A model helicopter's stabiliser bar is twisted by two small rocking levers, one on each side of a block that slides on the mast. Each lever pivots on a flanged ball bearing, 2 x 5 x 2.5 mm, set 3.6 mm past the mast's axis. On the pivot's side of the mast, a link hangs from an M1.6 shoulder screw 11 mm from the axis. On the far side, an M2 stud carries a link ball 17.5 mm from the axis.

The levers rock up to 27° each way once per turn at 2,200 rpm, and a servo stall can put about 20 N on the shoulder screw. They must turn without slack. With two in each machine, that makes 6,000 a year.

The neighbours set the two lever lengths: 11 - 3.6 = 7.4 mm to the shoulder screw and 17.5 + 3.6 = 21.1 mm to the ball stud. What's left is a light, stiff bar between three holes.

A flat lever does it. It is milled from 2.5 mm of 6061-T6 plate, as thick as the bearing is wide, and both ends are tapped straight through. The boss is 7 mm across, leaving about 1 mm round the bearing, and the seat is reamed to 5.02 mm for retaining compound. Both ends are 4.4 mm wide.

With 20 N on the short end, the long end carries 20 x 7.4 / 21.1 = 7 N. Where the long arm leaves the boss that gives 7 x 17.6 = 123 N mm, or 15 MPa, so weight rather than strength sets the width. Fillets of 2 mm blend the arms into the boss.

The model, in CadQuery:

```python
"""Washout arm. The origin is the pivot's axis, 3.6 mm from the mast's, on the face toward the mast; x points to the ball stud."""

import cadquery as cq

pivot_bearing = (2, 5, 2.5)  # MF52, flanged: bore, outside, width
bond = 0.02
pivot_seat_d = pivot_bearing[1] + bond
inner_ball_r = 11
washout_pivot = 3.6
lever_t, lever_boss_d, lever_end_d = 2.5, 7, 4.4
cage_r = 17.5
washout_short, washout_long = inner_ball_r - washout_pivot, cage_r + washout_pivot
short = washout_short
long = washout_long
short_thread = 1.6

boss = cq.Workplane("XY").circle(lever_boss_d / 2).extrude(lever_t)
arm = (
    cq.Workplane("XY")
    .center((long - short) / 2, 0)
    .slot2D(long + short + lever_end_d, lever_end_d)
    .extrude(lever_t)
)

lever = (
    boss.union(arm)
    .edges("|Z")
    .edges(
        cq.selectors.BoxSelector(
            (-lever_boss_d / 2, -lever_boss_d / 2, 0),
            (lever_boss_d / 2, lever_boss_d / 2, lever_t),
        )
    )
    .fillet(2)
    .faces(">Z")
    .workplane(origin=(0, 0, 0))
    .pushPoints([(0, 0)])
    .hole(pivot_seat_d)
    .pushPoints([(long, 0)])
    .hole(2)
    .pushPoints([(-short, 0)])
    .hole(short_thread)
)

result = lever
```
